This is the fixed body of a combination lock on a 2 mm steel lid. Datum: lock axis, lid's top face, z up, y towards the hinge.

- Lid: 19.2 mm hole, 16.2 over two flats, which run along y. A thin M19 x 1 nut clamps from below.
- A finger pull 1.5 thick lies on the lid under the housing: eye 43 across, hole 20.6, arm 25 wide towards the hinge.
- Rotor: underside at z = 5, spindle 11.93, thrust collar 15 across with its face at 3.3. Two opposite dogs, radii 18.8 to 21.3 and 14° wide, reach down to 3.5. This part must stop them after 90°. Locked, dogs and lugs stand on the x axis; seen from above, the knob opens clockwise.
- At both ends of the turn two opposite 4 mm square lugs, at radius 14.5, drop to z = 3.2 and must lock.
- Cam: top face at -18.2, with a wave washer 0.8 high above it.

Loads: 5 N m of twist, 300 N up. 3,000 a year.

Tracks, pockets, flange and barrel in one piece suit zinc die casting. Bore and thread are turned afterwards, and the outside is painted black.

The flange is 48 mm across with its face at z = 4.7, so the lugs stand 1.5 mm deep. At 5 N m each lug presses with 172 N, or 29 MPa. Four pockets, 4.6 mm square, serve both ends of the turn. Two tracks of 104° let the 14° dogs travel 90°. A skirt hides the finger pull's eye and opens for its arm.

The barrel is M19 with flats at 16 mm, which carry the twist into the lid. It ends at -17.4 to leave the wave washer its 0.8 mm. The 12 mm bore gives the spindle a running fit, and a counterbore at 3.3 takes the collar, through which a pull on the lid passes to the rotor.

The part in FreeCAD (millimetres):

```python
"""Lock housing."""

import math

import FreeCAD as App
import Part
from FreeCAD import Vector

PLATE_T = 2.5
LID_DEEP = 12
BUMPER = (6, 10, 4)
SQUEEZE = 0.3
LEDGE_TOP = SQUEEZE - LID_DEEP - BUMPER[2]
BARREL_D = 19
BARREL_AF = 16
BARREL_LEAD = 0.6
COLLAR_D = 19.9
COLLAR_Z = 0.2
PULL_T = 1.5
PULL_W = 25
BASE_D, BASE_TOP, SKIRT_Z, SKIRT_T = 48, 4.7, 0.3, 1.5
KNOB_Z = 5
DISC_R = 4.3
VEE_R = 2.4
LIFT = round(DISC_R - VEE_R, 1)
LUG_X, LUG, LUG_Z = 14.5, 4, KNOB_Z + 0.1  # the raised lugs lie inside the rotor
POCKET, POCKET_Z = LUG + 0.6, LUG_Z - LIFT - 0.3  # where they drop into the housing
TURN, DOG_RADII, DOG_ARC, DOG_Z, TRACK_PLAY = 90, (18.8, 21.3), 14, 3.5, 0.3  # the rotor's stops
BORE_D = 12
BORE_LEAD = 0.3
THRUST_D, THRUST_Z = 15, 3.3  # the rotor's collar, which takes the latch's pull
WAVE = (12.2, 18, 0.2, 0.8)  # bore, outside, sheet, working height
CAM_TOP = LEDGE_TOP - PLATE_T  # the cam bears under the ledge
BARREL_END = CAM_TOP + WAVE[3]  # the wave washer between them draws the rotor down on its collar

ORIGIN = Vector(0, 0, 0)
Z_AXIS = Vector(0, 0, 1)


def drafted(width, length, z, end, taper):
    """A block along y, as wide as given at height z, whose two long sides close in towards end."""
    wide = width / 2
    narrow = wide - abs(end - z) * math.tan(math.radians(taper))
    y = -length / 2
    outline = Part.makePolygon(
        [
            Vector(-wide, y, z),
            Vector(wide, y, z),
            Vector(narrow, y, end),
            Vector(-narrow, y, end),
            Vector(-wide, y, z),
        ]
    )
    return Part.Face(outline).extrude(Vector(0, length, 0))


def edges_within(shape, reach, low, high):
    """The edges that lie wholly within reach of the axis in x and y, between two heights."""
    found = []
    for edge in shape.Edges:
        box = edge.BoundBox
        if (
            min(box.XMin, box.YMin) > -reach
            and max(box.XMax, box.YMax) < reach
            and box.ZMin > low
            and box.ZMax < high
        ):
            found.append(edge)
    return found


def sector(inner, outer, arc, z, inset=0):
    """The outline of part of a ring, centred on +y, with all its sides moved in by inset."""

    def corner(radius):
        half = math.radians(arc / 2) - math.asin(inset / radius)
        return radius * math.sin(half), radius * math.cos(half)

    inner, outer = inner + inset, outer - inset
    (xi, yi), (xo, yo) = corner(inner), corner(outer)
    a, b = Vector(-xi, yi, z), Vector(xi, yi, z)
    c, d = Vector(xo, yo, z), Vector(-xo, yo, z)
    return Part.Wire(
        [
            Part.Arc(a, Vector(0, inner, z), b).toShape(),
            Part.LineSegment(b, c).toShape(),
            Part.Arc(c, Vector(0, outer, z), d).toShape(),
            Part.LineSegment(d, a).toShape(),
        ]
    )


def barrel_flats():
    """What lies between the barrel's two flats, which are cast with draft."""
    return drafted(BARREL_AF, 2 * BARREL_D, PULL_T, BARREL_END, 0.75)


skirt_h = BASE_TOP - SKIRT_Z
housing = Part.makeCone(
    BASE_D / 2 - skirt_h * math.tan(math.radians(1.5)),
    BASE_D / 2,
    skirt_h,
    Vector(0, 0, SKIRT_Z),
)

# room for the finger pull
room_r = BASE_D / 2 - SKIRT_T
room_h = PULL_T - SKIRT_Z
room_draft = room_h * math.tan(math.radians(5))
corner_x = (PULL_W + 0.6) / 2
corner_y = math.sqrt(room_r**2 - corner_x**2)
corner_angle = math.degrees(math.atan2(corner_y, corner_x))
room = Part.makeCone(
    room_r, room_r - room_draft, room_h, Vector(0, 0, SKIRT_Z), Z_AXIS, 180 + 2 * corner_angle
).rotated(ORIGIN, Z_AXIS, 180 - corner_angle)
opening = drafted(PULL_W + 0.6, BASE_D / 2, SKIRT_Z, PULL_T, 5).translated(
    Vector(0, corner_y + BASE_D / 4, 0)
)
# the skirt's ends grow rounder towards the plate
corner = Vector(corner_x, corner_y, SKIRT_Z)
profile = Part.makePolygon(
    [
        corner,
        corner + Vector(-BASE_D / 2, 0, 0),
        corner + Vector(-BASE_D / 2, 0, room_h),
        corner + Vector(-room_draft, 0, room_h),
        corner,
    ]
)
side = Part.Face(profile).revolve(corner, Z_AXIS, corner_angle)
room = room.multiFuse([opening, side, side.mirror(ORIGIN, Vector(1, 0, 0))]).removeSplitter()
housing = housing.cut(room)

# M19 x 1
barrel = Part.makeCylinder(BARREL_D / 2, PULL_T - BARREL_END, Vector(0, 0, BARREL_END))
barrel = barrel.makeChamfer(
    BARREL_LEAD, edges_within(barrel, BARREL_D, BARREL_END - 0.1, BARREL_END + 0.1)
)
collar = Part.makeCylinder(COLLAR_D / 2, PULL_T - COLLAR_Z, Vector(0, 0, COLLAR_Z))
barrel = barrel.fuse(collar).removeSplitter().common(barrel_flats())
root = COLLAR_D / 2 + 0.5
housing = housing.fuse(barrel).removeSplitter()
housing = housing.makeFillet(0.3, edges_within(housing, root, PULL_T - 0.1, PULL_T + 0.1))

# tracks for the rotor's dogs; their ends stop the knob
track_size = (DOG_RADII[0] - TRACK_PLAY, DOG_RADII[1] + TRACK_PLAY, TURN + DOG_ARC)
track_floor = DOG_Z - TRACK_PLAY
track_draft = (KNOB_Z - track_floor) * math.tan(math.radians(2))
track = Part.makeLoft(
    [sector(*track_size, KNOB_Z), sector(*track_size, track_floor, track_draft)], True
)
for angle in (TURN / 2, TURN / 2 + 180):
    housing = housing.cut(track.rotated(ORIGIN, Z_AXIS, angle))

# pockets where the lowered lugs lock, at both ends of the turn
pocket_r = 0.4
pocket_h = KNOB_Z - POCKET_Z
straight = POCKET - 2 * pocket_r
block = drafted(POCKET, straight, KNOB_Z, POCKET_Z, 1)
rounding = Part.makeCone(
    pocket_r - pocket_h * math.tan(math.radians(1)),
    pocket_r,
    pocket_h,
    Vector(straight / 2, straight / 2, POCKET_Z),
    Z_AXIS,
    90,
)
pocket = block.multiFuse(
    [block.rotated(ORIGIN, Z_AXIS, 90)]
    + [rounding.rotated(ORIGIN, Z_AXIS, i * 90) for i in range(4)]
).removeSplitter()
pocket = pocket.translated(Vector(LUG_X, 0, 0))
for i in range(360 // TURN):
    housing = housing.cut(pocket.rotated(ORIGIN, Z_AXIS, i * TURN))

floor_edges = []
for face in housing.Faces:
    if face.BoundBox.ZMin > POCKET_Z - 0.1 and face.BoundBox.ZMax < DOG_Z:
        floor_edges.extend(face.Edges)
housing = housing.makeFillet(0.25, floor_edges)

housing = housing.cut(
    Part.makeCylinder(BORE_D / 2, BASE_TOP - BARREL_END, Vector(0, 0, BARREL_END))
)
housing = housing.cut(
    Part.makeCylinder((THRUST_D + 0.8) / 2, BASE_TOP - THRUST_Z, Vector(0, 0, THRUST_Z))
).removeSplitter()
rim = BORE_D / 2 + 0.5
housing = housing.makeChamfer(
    BORE_LEAD, edges_within(housing, rim, THRUST_Z - 0.05, THRUST_Z + 0.05)
)

result = housing
Part.show(result)
```
